The front bumper of a rental robot is a steel skin 55 mm high, curved to a 1000 mm radius, with 40 mm corners centred 230 mm from the centre line. This part is the black facing of its left half, with a chin that sweeps up toward the corner, and takes scrapes from pallets and feet. A second facing meets it at the centre line. A silver trim piece lies over it out to 184 mm, about 24 mm high at that end, and is held by screws from behind through 4 mm holes in the skin at 45 and 125 mm. One further hole, of 2.6 mm for a 2.2 mm tapping screw, is at 210 mm. All are 11 mm above the skin's lower edge. 200 a year.

The shape is a thin curved shell with a thick, tapering chin, which sheet cannot give. A mould would be dear for 200 a year, so it is sintered from PA12, which is tough enough for scrapes, then sanded and painted black.

The shell is 2.5 mm thick and follows the skin from the centre line to 45° round the corner. It stops 0.25 mm short of the middle to leave a seam. Under the trim it stays thin, and the trim's own screws pass through 4 mm holes and clamp it.

The chin begins 0.5 mm beyond the trim and stands 9 mm forward. Its upper edge climbs from 16 mm to the full 55 mm at the corner. That thickness also gives the outer screw something to bite: a 1.7 mm pilot hole, 6.5 mm deep, which does not break through the face.

The part in CadQuery (millimetres):

```python
"""Left cheek. The black facing of half the bumper, with a chin that sweeps up toward the corner.
x = 0 is the centre line and z = 0 the skin's lower edge. Forward is -y, and the skin's foremost point lies at y = -425."""

import math
import cadquery as cq


def polar(r, angle):
    return r * math.cos(math.radians(angle)), r * math.sin(math.radians(angle))


WIDTH = 540
LENGTH = 850
CLEARANCE = 20
SEAM = 0.5
FRONT_R, CORNER_R, LAND = 1000, 40, 3  # the steel skin is rolled, and needs a short flat between two radii
FRONT_HALF = math.degrees(math.asin((WIDTH / 2 - CORNER_R) / math.hypot(FRONT_R - CORNER_R, LAND)) - math.atan2(LAND, FRONT_R - CORNER_R))
CORNER_Y = -LENGTH / 2 + FRONT_R - polar(FRONT_R - CORNER_R, FRONT_HALF)[0] + polar(LAND, FRONT_HALF)[1]
BUMPER_TOP = 75
CHEEK_T, CHEEK_END, CHIN = 2.5, 45, 9
TRIM_HALF = 184
TRIM_LIP = 22
TRIM_SCREWS, CHIN_SCREW, BUMPER_SCREW_UP = (-125, -45, 45, 125), 210, 11


def front_point(angle, out=0):
    """A point on the curved front, so many degrees round it from straight ahead."""
    x, y = polar(FRONT_R + out, angle - 90)
    return x, FRONT_R - LENGTH / 2 + y


def corner_point(angle, out=0):
    """A point on the front corner, so many degrees round it from straight ahead."""
    x, y = polar(CORNER_R + out, angle - 90)
    return WIDTH / 2 - CORNER_R + x, CORNER_Y + y


def plan(out=0):
    """The front half of the body's outline from above, on one side of the centre line."""
    return (
        cq.Workplane("XY")
        .moveTo(*front_point(0, out))
        .threePointArc(front_point(FRONT_HALF / 2, out), front_point(FRONT_HALF, out))
        .lineTo(*corner_point(FRONT_HALF, out))
        .threePointArc(corner_point((FRONT_HALF + 90) / 2, out), corner_point(90, out))
        .lineTo(WIDTH / 2 + out, 0)
        .lineTo(0, 0)
        .close()
    )


def front_face(x, z):
    """The tangent plane on the curved front, its normal pointing out."""
    sin = x / FRONT_R
    normal = cq.Vector(sin, -math.sqrt(1 - sin * sin), 0)
    origin = cq.Vector(0, FRONT_R - LENGTH / 2, z) + normal * FRONT_R
    return cq.Workplane(cq.Plane(origin, cq.Vector(-normal.y, normal.x, 0), normal))


height = BUMPER_TOP - CLEARANCE

chin_side = (
    cq.Workplane("XZ")
    .polyline([
        (TRIM_HALF + SEAM, 0),
        (WIDTH / 2, 0),
        (WIDTH / 2, height),
        (WIDTH / 2 - 12, height),
        (TRIM_HALF + SEAM, TRIM_LIP - 6),
    ])
    .close()
    .extrude(LENGTH)
)
chin = plan().extrude(height).translate((0, -CHIN, 0)).intersect(chin_side)

extent = (
    cq.Workplane("XY")
    .polyline([
        (SEAM / 2, CORNER_Y),
        (SEAM / 2, -LENGTH),
        corner_point(CHEEK_END, 100),
        (WIDTH / 2 - CORNER_R, CORNER_Y),
    ])
    .close()
    .extrude(height)
)

cheek = (
    chin
    .union(plan(CHEEK_T).extrude(height))
    .cut(plan().extrude(height))
    .intersect(extent)
)

for x in TRIM_SCREWS:
    if x > 0:
        cheek = cheek.cut(front_face(x, BUMPER_SCREW_UP).circle(2).extrude(4, both=True))
cheek = cheek.cut(front_face(CHIN_SCREW, BUMPER_SCREW_UP).circle(0.85).extrude(6.5, both=True))

result = cheek
```
